A suction pool cleaner needs a skirt that holds it to floor and walls and helps it over steps. Heights are from the floor, radii from the foot's centre.

- Turns freely on the foot's neck, Ø107, between a sole whose top is at 12 mm and stops at 17.1 mm.
- The owner fits it by hand over the sole, Ø122.
- A bracket overhead comes down to 14 mm between radii 110 and 170 mm.
- No wider than 520 mm.
- Up to 4.5 m³/h is drawn in under it, with 0.3 bar of suction available. It must grip with roughly 20 N, never seal to the floor, and let sand and leaves in.
- Must not mark vinyl liners; chlorinated or salt water, sun.
- 50,000 a year.

The skirt must stretch over the sole and stay soft on a liner, so it is moulded in TPU. The 110 mm bore stretches 11% to pass 122 mm, then runs with 1.5 mm of play all round the neck. The melt enters through a skin across the bore, which is cut out afterwards; the hub then has no weld line to tear when it is stretched.

The web is 2.4 mm thick and forms a shallow cone that flattens out on the floor near a radius of 184 mm. Sealed there, 0.3 bar would press it down with 3.2 kN. So the rim is cut into 36 teeth, and six 9 mm and twenty-four 6 mm holes let in more water. Forty-eight runners, each about 10 mm long at the foot, hold the web up; being short, they let it still curl. The grip, estimated at 19 N, is to be tested.

Each tooth carries an upright fin, 2.4 mm thick at its foot and reaching 23 mm high, that climbs a step's edge. The fins bring the width to 461 mm.

CAD program (FreeCAD, mm):

```python
"""Finned disc. The skirt that holds the cleaner to floor and wall. It turns loosely round the foot pad, and its fins lift it over steps."""

import math
import FreeCAD as App
import Part
from FreeCAD import Vector

X, Y, Z = Vector(1, 0, 0), Vector(0, 1, 0), Vector(0, 0, 1)
DRAFT = math.tan(math.radians(0.75))
DISC_WEB, DISC_CREASE_R, DISC_FLAT_R = 2.4, 98, 184
DISC_BORE_R, HUB_RING_R, HUB_UNDER, HUB_TOP = 55, 68, 12.5, 16.5
NOTCH_R, TOOTH_R, TOOTH_WIDTH = 164, 203, 8
DISC_UNDERSIDE = [(HUB_RING_R + 6, HUB_UNDER, 30), (DISC_CREASE_R, 8, 0), (DISC_FLAT_R, 0, 100), (TOOTH_R + 1, 0, 0)]
FINS, FIN_THICK = 36, 2.4
FIN_OUTLINE = [(161, 3.2, 0), (DISC_FLAT_R, 1, 0), (TOOTH_R - 2, 1, 0), (TOOTH_R - 1, 0.5, 0), (232, 18.5, 2.8), (228, 23.5, 2.8)]
HOLE_GROUPS = 6
DISC_HOLES = [(87, 0, 9), (103, 30, 6), (127, 30, 6), (152, 20, 6), (152, 40, 6)]  # radius, angle, diameter
RUNNERS = [(86, 12, 10.2), (113, 12, 6.6), (139, 24, 4.2)]  # radius, count, height under the web
RUNNER_LENGTH, RUNNER_THICK, RUNNER_RAMP = 10, 2, 0.7


def outline(corners, up=Z):
    """A face of straight sides and round corners."""
    points, arcs = [X * c[0] + up * c[1] for c in corners], []
    for k, (point, (_, _, radius)) in enumerate(zip(points, corners)):
        back, ahead = (points[k - 1] - point).normalize(), (points[(k + 1) % len(points)] - point).normalize()
        if radius:
            half = back.getAngle(ahead) / 2
            reach, rise = radius / math.tan(half), radius / math.sin(half) - radius
            arcs.append((point + back * reach, point + (back + ahead).normalize() * rise, point + ahead * reach))
        else:
            arcs.append((point,))
    edges = []
    for arc, following in zip(arcs, arcs[1:] + arcs[:1]):
        if len(arc) == 3:
            edges.append(Part.Arc(*arc).toShape())
        edges.append(Part.LineSegment(arc[-1], following[0]).toShape())
    return Part.Face(Part.Wire(edges))


def both_ways(face, way):
    """The face extruded by way to each side."""
    return face.translated(way * -1).extrude(way * 2)


def drafted(radius, length, thick, start, end):
    """An upright block that narrows from height start to height end."""
    wires = []
    for z, inset in ((start, 0), (end, abs(end - start) * DRAFT)):
        x, y = length / 2 - inset, thick / 2 - inset
        corners = [Vector(radius + a * x, b * y, z) for a, b in ((-1, -1), (1, -1), (1, 1), (-1, 1))]
        wires.append(Part.makePolygon(corners + corners[:1]))
    return Part.makeLoft(wires, True, True)


def runner(radius, height):
    """A short rib under the disc, with a ramp at each end."""
    top, foot = height + DISC_WEB / 2, RUNNER_LENGTH / 2
    head, fall = foot + top * RUNNER_RAMP, height / (DISC_FLAT_R - radius)
    side = outline([(radius - foot, 0, 3), (radius + foot, 0, 3), (radius + head, top - head * fall, 0), (radius - head, top + head * fall, 0)])
    return both_ways(side, Y * RUNNER_THICK).common(drafted(radius, 4 * head, RUNNER_THICK, HUB_TOP, -1))


def polar(shape, count, start=0):
    """Copies of the shape, evenly spaced round the axis."""
    return [shape.rotated(Vector(0, 0, 0), Z, start + 360 * k / count) for k in range(count)]


web_top = HUB_UNDER + DISC_WEB
groove = [(DISC_BORE_R + 2.6, HUB_UNDER, 0), (DISC_BORE_R + 3.2, HUB_TOP - DISC_WEB, 0.8), (HUB_RING_R - 2.2, HUB_TOP - DISC_WEB, 0.8), (HUB_RING_R - 0.5, HUB_UNDER, 0)]
upper_side = [(r, z + DISC_WEB, radius) for r, z, radius in DISC_UNDERSIDE[::-1]]
section = [(DISC_BORE_R, HUB_UNDER, 0), *groove, *DISC_UNDERSIDE, *upper_side, (HUB_RING_R + 0.6, web_top, 0.4), (HUB_RING_R - 0.4, HUB_TOP, 0.8), (DISC_BORE_R + 0.2, HUB_TOP, 1)]
notch = App.Rotation(Z, 180 / FINS).multVec(Vector(NOTCH_R, 0, 0))
tooth = [Vector(TOOTH_R, -TOOTH_WIDTH / 2, 0), Vector(TOOTH_R, TOOTH_WIDTH / 2, 0), notch]
rim = [(p.x, p.y, 2) for p in (App.Rotation(Z, 360 * k / FINS).multVec(corner) for k in range(FINS) for corner in tooth)]
fin = both_ways(outline(FIN_OUTLINE), Y * FIN_THICK).common(drafted(TOOTH_R, 100, FIN_THICK, 0, 25))

# The seam of the revolved faces runs out into a notch, clear of the teeth and fins
disc = outline(section).revolve(Vector(0, 0, 0), Z, 360).rotated(Vector(0, 0, 0), Z, 180 / FINS)
disc = disc.common(both_ways(outline(rim, Y), Z * (HUB_TOP + 1)))
ribs = polar(fin, FINS)
# Runners keep the web off the floor, so that water and dirt come in between the teeth and through every hole; they are short, so that the disc still curls
for radius, count, height in RUNNERS:
    ribs += polar(runner(radius, height), count, 180 / count)
disc = disc.fuse(ribs).removeSplitter()
holes = []
for radius, angle, diameter in DISC_HOLES:
    holes += polar(Part.makeCylinder(diameter / 2, 3 * HUB_TOP, Vector(radius, 0, -HUB_TOP)), HOLE_GROUPS, angle)

result = disc.cut(holes)
Part.show(result)
```
